Please design the soft tip of a prosthetic index finger. It has to grip small things with about 11 N and also work a touch screen.

It slips over a core of anodised aluminium. From the core's root, z = 0, the core is 8.6 mm wide and 5.7 mm deep up to z = 11.8, and a bar 7 × 6.6 mm runs through it and on to z = 19. A spring 3.2 mm thick lies along its back and a small slide in its front up to z = 9.6; both need room. So does the head of the slide's screw, 3 mm across, which stands 0.4 mm out of the bar's front from z = 11.8 to 13.4. The core has two M2 threads in one side, at z = 4 and 9, 0.7 mm in front of its axis. That axis is the middle of the outline at the root; the core reaches 4.3 mm in front of it, and the bar 3.8 mm. At the root the outline should meet the finger's 13 × 11.2 mm.

The pad should meet the thumb about 31 mm above the root and 6 mm in front of the core's axis. The core is connected electrically to the hand's chassis. 200 a year; two other fingers take the same shape without the touch function, another 400.

A soft grip calls for an elastomer, and 600 a year of one shape pay for a simple mould, so the tip is injection moulded in TPU.

It narrows from 13 × 11.2 mm at the root to 11.4 × 11 mm at 20.5 mm. There it bends forward by 20°, which brings the pad to the thumb. The end is an ellipse of 10.4 × 8 mm, cut off at a slant with a rounded edge.

The socket follows the core, with extra room for the spring, the slide and its screw. It runs on as a tapering hollow beyond the core, but only to z = 22.5. The wall is therefore uneven: 1 to 3 mm round most of the core, while the end is solid and about 8 mm thick. The mould must be gated at that end, and each shot held and cooled for long, or the pad will sink; 600 a year leave time for that.

Two countersunk M2 screws from one side hold the tip. Their heads lie 5.8 mm from the middle, only about 0.5 and 0.35 mm below the surface.

TPU doesn't conduct. The index tip is therefore sprayed with 20 µm of elastic silver paint, down into the screw seats, so that the screws join it to the core. The core's threads must be kept free of its anodised coat, which insulates. The paint's wear needs testing.

The part in build123d (millimetres):

```python
"""Index tip."""

from build123d import *

ADD, CUT, KEEP = Mode.ADD, Mode.SUBTRACT, Mode.INTERSECT
RIGHT = (1, 0, 0)
LEFT = (-1, 0, 0)
UP = (0, 0, 1)
FAR = 150
CLEAR = {1.6: 1.8, 2: 2.2, 2.5: 2.9, 3: 3.4, 4: 4.3}
SUNK_HEAD = {1.6: (3, 0.9), 2: (4.48, 1.3), 3: (6.72, 2)}  # ISO 14581 and ISO 10642: across, key
SPRING_SLOT_W = 3.6
STEM_W = 7
STEM_Y = (-3.8, 2.8)
STEM_R = 1.2
STEM_L = 19
STEM_PIN = (1, 17.5)
STEM_NOSE = [(STEM_Y[1], 18.2), (2, STEM_L), (-2.8, STEM_L), (STEM_Y[0], 14)]
STEM_BODY_W, STEM_BODY_Y, STEM_BODY_R, STEM_BODY_L = 8.6, (-4.3, 1.4), 2, 11.8
SPRING_ROOM = (-0.95, 3.75)
TENDON_POCKET = (3.6, -1.45, 9.6)
ADJUSTER_Y = (-4.5, -2.9, -1.5)
TIP_SCREWS = [(-0.7, 4), (-0.7, 9)]
TIP_SCREW_X = 5.8
TIP_ROOT = (13, 11.2, 4.8)  # width, depth, corner
TIP_ROWS = [(0.5, -0.3, 12.2, 10.8, 4.7), (1, -1, 11.4, 11, 4.9)]  # share of the length, lean, width, depth, corner
TIP_L = 20.5
TIP_BEND = 20
PAD_Y = -0.5
PAD_REACH = 12.4
PAD_SIZE = (10.4, 8)
PAD_SLANT = 38


def way(place, direction):
    return tuple((place * Pos(direction)).position - place.position)


def outline(*corners):
    """A closed sketch through the corners; a third number rounds its corner."""
    with BuildSketch() as sketch:
        Polygon(*[c[:2] for c in corners], align=None)
        for u, v, r in (c for c in corners if len(c) == 3 and c[2]):
            fillet(sketch.vertices().sort_by_distance((u, v, 0))[0], r)
    return sketch.sketch


def patch(u0, u1, v0, v1, low=0, high=None):
    """A rectangle whose lower and upper corners are rounded."""
    high = low if high is None else high
    return outline((u0, v0, low), (u1, v0, low), (u1, v1, high), (u0, v1, high))


def strip(width, v0, v1, low=0, high=None):
    return patch(-width / 2, width / 2, v0, v1, low, high)


def disc(d, at=(0, 0)):
    with BuildSketch() as sketch:
        with Locations(at):
            Circle(d / 2)
    return sketch.sketch


def along_x(sketch, x0, x1, mode=ADD, at=Pos()):
    """Extrudes a sketch drawn in y and z."""
    extrude(at * Plane.YZ.offset(x0).location * sketch, x1 - x0, dir=way(at, RIGHT), mode=mode)


def along_z(sketch, z0, z1, mode=ADD, at=Pos()):
    extrude(at * Pos(0, 0, z0) * sketch, z1 - z0, dir=way(at, UP), mode=mode)


def across(sketch, width, mode=ADD, at=Pos()):
    along_x(sketch, -width / 2, width / 2, mode, at)


def turned(*corners, mode=ADD, at=Pos()):
    """Revolves an outline of radii and heights about z."""
    revolve(at * Plane.XZ.location * outline(*corners), Axis(at.position, way(at, UP)), mode=mode)


def drilled(mouth, into, d, depth=FAR, at=Pos()):
    along_z(disc(d), 0, depth, CUT, at * Plane(mouth, z_dir=into).location)


def countersunk(mouth, into, d, depth, at=Pos()):
    head, hole = SUNK_HEAD[d][0] / 2, CLEAR[d] / 2
    turned((0, 0), (head, 0), (hole, head - hole), (hole, depth), (0, depth), mode=CUT, at=at * Plane(mouth, z_dir=into).location)


def oval(width, depth, corner):
    return strip(width, -depth / 2, depth / 2, corner)


def stem():
    with BuildPart() as bar:
        along_z(strip(STEM_W, *STEM_Y, STEM_R), -0.5, STEM_L)
        across(outline((STEM_Y[0], -1), (STEM_Y[1], -1), *STEM_NOSE), FAR, KEEP)
        along_z(strip(STEM_BODY_W, *STEM_BODY_Y, STEM_BODY_R, 0), -0.5, STEM_BODY_L)
    return bar.part


def tip_socket(length):
    """The hollow of the tip: it fits the core, has room for the spring, the slide and its screw, and runs on a little beyond the core."""
    with BuildPart() as socket:
        add(stem())
        loft([Pos(0, 0, z) * strip(SPRING_SLOT_W, SPRING_ROOM[0], back, 1.6) for back, z in ((SPRING_ROOM[1], 0), (STEM_Y[1] - 0.1, STEM_PIN[1]))])
        along_z(strip(TENDON_POCKET[0] + 0.2, ADJUSTER_Y[0] - 0.1, 0), 0, TENDON_POCKET[2])
        along_z(strip(TENDON_POCKET[0], STEM_BODY_Y[0], 0), 0, STEM_BODY_L + 1.8)
        if length > STEM_L:
            loft([Pos(0, -0.5, STEM_L) * oval(6, 4.2, 1.8), Pos(0, -1, length + 2) * oval(4, 3, 1.2)])
    return socket.part


def tip_holes(length):
    add(tip_socket(length), mode=CUT)
    for point in TIP_SCREWS:
        countersunk((TIP_SCREW_X, *point), LEFT, 2, TIP_SCREW_X)
        drilled((TIP_SCREW_X, *point), RIGHT, SUNK_HEAD[2][0])


length = TIP_L

knuckle = Pos(0, TIP_ROWS[-1][1], length) * Rot(TIP_BEND, 0, 0)
bend = knuckle * Pos(0, PAD_Y)
pad = Plane(bend * Pos(0, 0, PAD_REACH) * Rot(PAD_SLANT, 0, 0))
with BuildPart() as tip:
    with BuildSketch(Plane(bend).offset(-1)):
        Ellipse(PAD_SIZE[0] / 2, PAD_SIZE[1] / 2)
    extrude(amount=2 * PAD_REACH)
    split(bisect_by=pad, keep=Keep.BOTTOM)
    fillet(tip.faces().sort_by_distance(pad.origin)[0].edges(), 0.8)
    loft([oval(*TIP_ROOT), *(Pos(0, lean, share * length) * Rot(share ** 2 * TIP_BEND, 0, 0) * oval(*size) for share, lean, *size in TIP_ROWS)])
    loft([knuckle * oval(*TIP_ROWS[-1][2:]), bend * Pos(0, 0, 3) * oval(9, 7, 3.3)])
    tip_holes(length)

result = tip.part
```
